Please design the middle section of a micro servo's case, which carries the motor, the sensor and the lower ends of the gear axes. Datum: middle of the servo's base, x along the case, z up.

- Covers meet it at z 5.5 and 16, on a 24 × 12 mm outline. Four 1.2 mm screws pass at x ±10.7, y ±4.7.
- Motor at x 5.3: 10 mm can, 8 mm over flats that face along x, front at z 15.2, with a 4 mm pilot.
- Output axis at x -6.1: a 3 mm bush with a 4 × 0.5 mm flange, top at z 16.1. Below it a potentiometer, 8.4 mm square, top at z 14.1.
- Gear pin, 1.25 mm, at x -0.3, lower end at z 14.2.
- Undersides of gears: z 16.3 on the pin (wheel 9.7 mm across), z 17.3 on the output axis.

Axes must hold within 0.02 mm; the bush takes 52 N sideways. -10 to +65 °C; 60,000 a year.

The gear centres decide this piece. I mould it in PA6-GF30, which stays stiff at 65 °C, and bore the holes for bush, pin and motor pilot afterwards, because moulding alone won't hold 0.02 mm.

The deck is 1.3 mm thick, and 0.9 mm in the well that gives the first wheel its room. Its upper 0.5 mm is a spigot that locates the top cover. Raised pads carry the two gears near their bores; the one on the output axis is cut flat 0.9 mm beyond that axis to clear the first wheel's teeth.

The bush's hole is 2.97 mm, a press fit. A 5 mm boss lengthens it downward to the potentiometer.

The walls are 1 mm, but a 10 mm can in a 12 mm case leaves only 0.8 mm after play and draft, so the long walls are scalloped there. Ribs 0.8 mm wide key the motor's flats and the potentiometer's sides. Three lips at the lower seam locate the bottom cover.

CAD program (build123d, mm):

```python
"""Middle case. stock is what the mould leaves a side in the deck's three bores, which set the gears' centres and are then bored."""

import math
from build123d import *

CASE_L = 24
CASE_W = 12
CORNER_R = 0.8
SEAM_BREAK = 0.1
LOWER_SEAM, UPPER_SEAM = 5.5, 16
WALL = 1
DRAFT = 0.5
LEAD_IN = 0.15
INSIDE_R = 0.3
MOULD_PLAY = 0.1
CLOSE_PLAY = 0.03
SCREW_PITCH_X, SCREW_PITCH_Y = 21.4, 9.4
SCREW_CLEAR_D = 1.4
BOSS_R = 1.45
LIP_W, LIP_H, LIP_L, LIP_X, END_LIP_L = 0.4, 0.6, 12, -2.5, 5
MOTOR_PINION, FIRST_PINION = (0.2, 9, 0.4, 0.9, 0), (0.2, 11, 0.4, 0.9, 0)
WHEEL = (0.2, 47, -0.4, 1, 0.04)
OUTPUT_X = -6.1
PIN_X = OUTPUT_X + WHEEL[0] * (WHEEL[1] + FIRST_PINION[1]) / 2
MOTOR_X = PIN_X + WHEEL[0] * (WHEEL[1] + MOTOR_PINION[1]) / 2
DECK_UNDER, DECK_TOP, WELL_FLOOR, END_PLAY, WHEEL_ROOM_D = 15.2, 16.5, 16.1, 0.05, 10.1
PIN_PAD_TOP, THRUST_PAD_TOP, THRUST_PAD_D, THRUST_PAD_CUT = 16.25, 17.25, 5.8, 0.9
FIRST_Z, SECOND_Z = PIN_PAD_TOP + END_PLAY, THRUST_PAD_TOP + END_PLAY
PIN_D = 1.25
PIN_Z = 14.2
PIN_BOSS_D = 2.8
BUSH_L = 2.5
BUSH_FLANGE_T = 0.5
BUSH_SEAT_D, BUSH_RECESS_D, BUSH_BOSS_D, BUSH_PILOT_L = 2.97, 4.2, 5, 0.5
BUSH_Z, BUSH_SEAT_Z = WELL_FLOOR - BUSH_L, WELL_FLOOR - BUSH_FLANGE_T
MOTOR_D = 10
MOTOR_FLATS = 8
MOTOR_BOSS_D = 4
RIB_W, MOTOR_RIB_L, MOTOR_RIB_PITCH = 0.8, 4, 3.2
POT_W = 8.4
POT_RIB_L, POT_RIB_PITCH, POT_RIB_XS = 3.7, 2.4, (-1.2, 3.2)
POT_Z = BUSH_Z + BUSH_PILOT_L
SCREW_PLACES = [(sx * SCREW_PITCH_X / 2, sy * SCREW_PITCH_Y / 2) for sx in (-1, 1) for sy in (-1, 1)]


def level(z):
    return Plane.XY.offset(z)


def edges_at(shape, z):
    """The edges that lie flat at that height."""
    return ShapeList(e for e in shape.edges() if all(abs(e.position_at(t).Z - z) < 1e-4 for t in (0, 0.5, 1)))


def rims_at(shape, z, diameter):
    """The circles of that diameter at that height."""
    return [e for e in edges_at(shape, z).filter_by(GeomType.CIRCLE) if abs(2 * e.radius - diameter) < 0.01]


def drafted(outline, start, end, angle=DRAFT):
    """The outline at height start, carried to height end with its sides leaning in."""
    prisms = []
    for face in outline.faces():
        with BuildPart() as prism:
            extrude(level(start) * face, abs(end - start), dir=(0, 0, end - start))
            draft([f for f in prism.faces() if abs(f.normal_at().Z) < 0.5], Plane(origin=(0, 0, start), z_dir=(0, 0, end - start)), angle)
        prisms.append(prism.solid())
    return Part(prisms)


def rectangles(length, width, *places, radius=0.0):
    with BuildSketch() as sketch:
        with Locations(*places):
            RectangleRounded(length, width, radius) if radius else Rectangle(length, width)
    return sketch.sketch


def circles(diameter, *places):
    with BuildSketch() as sketch:
        with Locations(*places):
            Circle(diameter / 2)
    return sketch.sketch


def flatted(diameter, across, x=0.0):
    """A circle with two flats, which face along X."""
    with BuildSketch() as sketch:
        with Locations((x, 0)):
            Circle(diameter / 2)
            Rectangle(across, 2 * diameter, mode=Mode.INTERSECT)
    return sketch.sketch


def case_outline():
    return rectangles(CASE_L, CASE_W, (0, 0), radius=CORNER_R)


def corner_patches(radius):
    """The four corners of the case, each rounded about its screw."""
    return rectangles(4 * radius, 4 * radius, *[(x + math.copysign(radius, x), y + math.copysign(radius, y)) for x, y in SCREW_PLACES], radius=radius)


def room_outline(inset=0.0):
    """The inside of the case, between its walls and screw bosses."""
    with BuildSketch() as outline:
        Rectangle(CASE_L - 2 * (WALL + inset), CASE_W - 2 * (WALL + inset))
        add(corner_patches(BOSS_R + inset), mode=Mode.SUBTRACT)
    return outline.sketch


def room(start, end, angle=DRAFT):
    """The room that a core forms from a seam to a floor or ceiling, rounded there."""
    with BuildPart() as core:
        add(drafted(room_outline(), start, end, angle))
        fillet(edges_at(core, end), INSIDE_R)
    return core.part


def lip_outline(play=0.0):
    """Two long lips and one at the far end, on the inner half of the wall."""
    inner_x, inner_y, width = CASE_L / 2 - WALL + LIP_W / 2, CASE_W / 2 - WALL + LIP_W / 2, LIP_W + 2 * play
    with BuildSketch() as outline:
        add(rectangles(LIP_L + 2 * play, width, (LIP_X, -inner_y), (LIP_X, inner_y)))
        add(rectangles(width, END_LIP_L + 2 * play, (inner_x, 0)))
    return outline.sketch


def motor_room_outline():
    return flatted(MOTOR_D + 2 * MOULD_PLAY, MOTOR_FLATS, MOTOR_X)


stock = 0.0

seat_d, pin_d, pilot_d = BUSH_SEAT_D - 2 * stock, PIN_D - 2 * stock, MOTOR_BOSS_D + CLOSE_PLAY - 2 * stock
inner_x, inner_y = CASE_L / 2 - WALL, CASE_W / 2 - WALL
motor_flat = MOTOR_FLATS / 2 + MOULD_PLAY
pot_side = POT_W / 2 + MOULD_PLAY
with BuildPart() as case:
    add(drafted(case_outline(), LOWER_SEAM, UPPER_SEAM))
    chamfer(edges_at(case, UPPER_SEAM), SEAM_BREAK)
    # Gear deck, which is the top cover's spigot, with a well for the first wheel
    add(drafted(room_outline(MOULD_PLAY), UPPER_SEAM, DECK_TOP, 4 * DRAFT))
    add(drafted(circles(WHEEL_ROOM_D, (PIN_X, 0)), WELL_FLOOR, DECK_TOP, -4 * DRAFT), mode=Mode.SUBTRACT)
    extrude(level(WELL_FLOOR) * rectangles(THRUST_PAD_D, THRUST_PAD_D, (OUTPUT_X + THRUST_PAD_CUT + THRUST_PAD_D / 2, 0)), DECK_TOP - WELL_FLOOR, mode=Mode.SUBTRACT)
    # Room for motor and potentiometer; the long walls are scalloped for the can
    add(room(LOWER_SEAM, DECK_UNDER), mode=Mode.SUBTRACT)
    add(drafted(motor_room_outline(), DECK_UNDER, LOWER_SEAM, -DRAFT), mode=Mode.SUBTRACT)
    add(drafted(lip_outline(), LOWER_SEAM, LOWER_SEAM - LIP_H, 6 * DRAFT))
    # Ribs that key the motor's flats
    rib_l = inner_x - MOTOR_X - motor_flat + WALL / 2
    add(drafted(rectangles(RIB_W, 2 * inner_y + WALL, (MOTOR_X - motor_flat - RIB_W / 2, 0)), DECK_UNDER, DECK_UNDER - MOTOR_RIB_L))
    add(drafted(rectangles(rib_l, RIB_W, *[(MOTOR_X + motor_flat + rib_l / 2, s * MOTOR_RIB_PITCH / 2) for s in (-1, 1)]), DECK_UNDER, DECK_UNDER - MOTOR_RIB_L))
    # Ribs that key the potentiometer, which the bush centres
    add(drafted(rectangles(RIB_W, WALL, *[(OUTPUT_X + x, s * (pot_side + WALL / 2)) for x in POT_RIB_XS for s in (-1, 1)]), DECK_UNDER, DECK_UNDER - POT_RIB_L))
    add(drafted(rectangles(WALL, RIB_W, *[(OUTPUT_X - pot_side - WALL / 2, s * POT_RIB_PITCH / 2) for s in (-1, 1)]), DECK_UNDER, DECK_UNDER - POT_RIB_L))
    # Bosses under the bush and the gear pin; pads under the first and second gear, the latter cut back for the first wheel
    add(drafted(circles(BUSH_BOSS_D, (OUTPUT_X, 0)), DECK_UNDER, POT_Z))
    add(drafted(circles(PIN_BOSS_D, (PIN_X, 0)), DECK_UNDER, PIN_Z - RIB_W))
    extrude(level(WELL_FLOOR) * circles(PIN_BOSS_D, (PIN_X, 0)), PIN_PAD_TOP - WELL_FLOOR)
    add(drafted(circles(THRUST_PAD_D, (OUTPUT_X, 0)), DECK_TOP, THRUST_PAD_TOP).split(Plane.YZ.offset(OUTPUT_X + THRUST_PAD_CUT), Keep.BOTTOM))
    # Bores for the bush and its flange, motor pilot, gear pin and case screws
    extrude(level(POT_Z) * circles(seat_d, (OUTPUT_X, 0)), SECOND_Z - POT_Z, mode=Mode.SUBTRACT)
    extrude(level(BUSH_SEAT_Z + stock) * circles(BUSH_RECESS_D - 2 * stock, (OUTPUT_X, 0)), SECOND_Z - BUSH_SEAT_Z, mode=Mode.SUBTRACT)
    extrude(level(DECK_UNDER) * circles(pilot_d, (MOTOR_X, 0)), DECK_TOP - DECK_UNDER, mode=Mode.SUBTRACT)
    extrude(level(PIN_Z) * circles(pin_d, (PIN_X, 0)), FIRST_Z - PIN_Z, mode=Mode.SUBTRACT)
    extrude(level(LOWER_SEAM) * circles(SCREW_CLEAR_D, *SCREW_PLACES), UPPER_SEAM - LOWER_SEAM, mode=Mode.SUBTRACT)
    chamfer(rims_at(case, PIN_PAD_TOP, pin_d) + rims_at(case, DECK_UNDER, pilot_d), LEAD_IN + stock)
    chamfer(rims_at(case, BUSH_SEAT_Z + stock, seat_d), LEAD_IN + 2 * stock)

result = case.part
```
